On top of a forklift's central lift ram sits a block that carries two chain sheaves, one on each side. Please design the block.

Datum: the ram's axis at the height of the sheaves' axis; y points along the sheaves' axis. The ram's rod is 50 mm thick, ends below the block and has an M16 thread in its end. It pushes with up to 60 kN, shared equally by the sheaves. Their steel journals have a foot 44 mm across with a spigot of 11.9 x 11, and the feet must stand at y = 36 and -36 so that the chains run true.

A chain guard stands on top, on two M8 screws at y = 26 and -26. Moving ties leave 60 mm behind the axis and 70 in front. The block rides up and down all day, and must not work loose. 300 a year.

The journals' feet fix the width at 72. A piece of 60 x 60 S355 bar sawn to that length is nearly the finished part; only holes remain.

The section follows from the welds. Each journal is welded all round its 44 mm foot with a leg of 7, and 44 + 14 = 58 just fits on a 60 face. Blind holes of 12, 13 deep, take the spigots and centre the journals for welding. They stop about 10 mm short of the middle hole.

That hole is 17.5, for one M16 screw from the top into the rod. The load only presses the block onto the rod, so the screw merely keeps it there; thread locker secures it.

The guard's M8 threads are 15 deep. Their drill points end 3 mm above the spigot holes.

The model, in build123d:

```python
"""Crosshead."""

import math
from build123d import *

FREE_GUARD_SCREWS = (-26, 26)
CROSSHEAD = 60
CROSSHEAD_Y = 36
UP = (0, 0, 1)
FORE = (1, 0, 0)
LEFT = (0, 1, 0)
SIDES = (-1, 1)                             # right, left
CUT = Mode.SUBTRACT
PITCH = {3: 0.5, 4: 0.7, 5: 0.8, 6: 1, 8: 1.25, 10: 1.5, 12: 1.75, 16: 2}
CLEAR = {3: 3.4, 4: 4.5, 5: 5.5, 6: 6.6, 8: 9, 10: 11, 12: 13.5, 16: 17.5}


def at(x, y, z, way=UP, across=None):
    """A place whose own z points along way."""
    return Location(Plane((x, y, z), x_dir=across or (LEFT if abs(way[0]) > 0.9 else FORE), z_dir=way))


def outline(points, broken=fillet):
    """A sketch through corner points; a third number rounds that corner."""
    flat = [p[:2] for p in points]
    turning = sum(a[0] * b[1] - a[1] * b[0] for a, b in zip(flat, flat[1:] + flat[:1]))
    with BuildSketch() as sketch:
        Polygon(*(flat if turning > 0 else flat[::-1]), align=None)
        for size in sorted({p[2] for p in points if len(p) > 2}):
            broken([sketch.vertices().sort_by_distance(p[:2])[0] for p in points if p[2:] == (size,)], size)
    return sketch.sketch


def oblong(x0, x1, y0, y1, r=0):
    return outline([(x, y, r) if r else (x, y) for x, y in ((x0, y0), (x1, y0), (x1, y1), (x0, y1))])


def block(x0, x1, y0, y1, z0, z1, r=0, mode=Mode.ADD):
    extrude(Pos(0, 0, z0) * oblong(x0, x1, y0, y1, r), amount=z1 - z0, dir=UP, mode=mode)


def rounds(points, d, z0, z1, mode=Mode.ADD, on=Location()):
    add([on * Pos(x, y, z0) * Solid.make_cylinder(d / 2, z1 - z0) for x, y in points], mode=mode)


def boss(d, z0, z1, mode=Mode.ADD, on=Location()):
    rounds([(0, 0)], d, z0, z1, mode, on)


def spun(profile, mode=Mode.ADD, on=Location()):
    """Revolves (diameter, z) points about the z of on; a third number chamfers that corner."""
    half = outline([(p[0] / 2, *p[1:]) for p in profile], chamfer)
    revolve(on * Plane.XZ.location * half, Axis(on.position, on.z_axis.direction), mode=mode)


def drilled(place, d, depth):
    """A blind hole down the -z of place, ending in a 118 degree point."""
    spun([(0, 0), (d, 0), (d, -depth), (0, -depth - d / 2 / math.tan(math.radians(59)))], CUT, place)


def tapped(place, d, depth, pitch=None):
    """A blind thread, with its core hole three pitches deeper."""
    pitch = pitch or PITCH[d]
    drilled(place, d - pitch, depth + 3 * pitch)
    boss(d, -depth, 0, CUT, place)


half = CROSSHEAD / 2
with BuildPart() as part:
    block(-half, half, -CROSSHEAD_Y, CROSSHEAD_Y, -half, half)
    boss(CLEAR[16], -half, half, CUT)
    for s in SIDES:
        drilled(at(0, s * CROSSHEAD_Y, 0, (0, s, 0)), 12, 13)
    for y in FREE_GUARD_SCREWS:
        tapped(Pos(0, y, half), 8, 15)

result = part.part
```
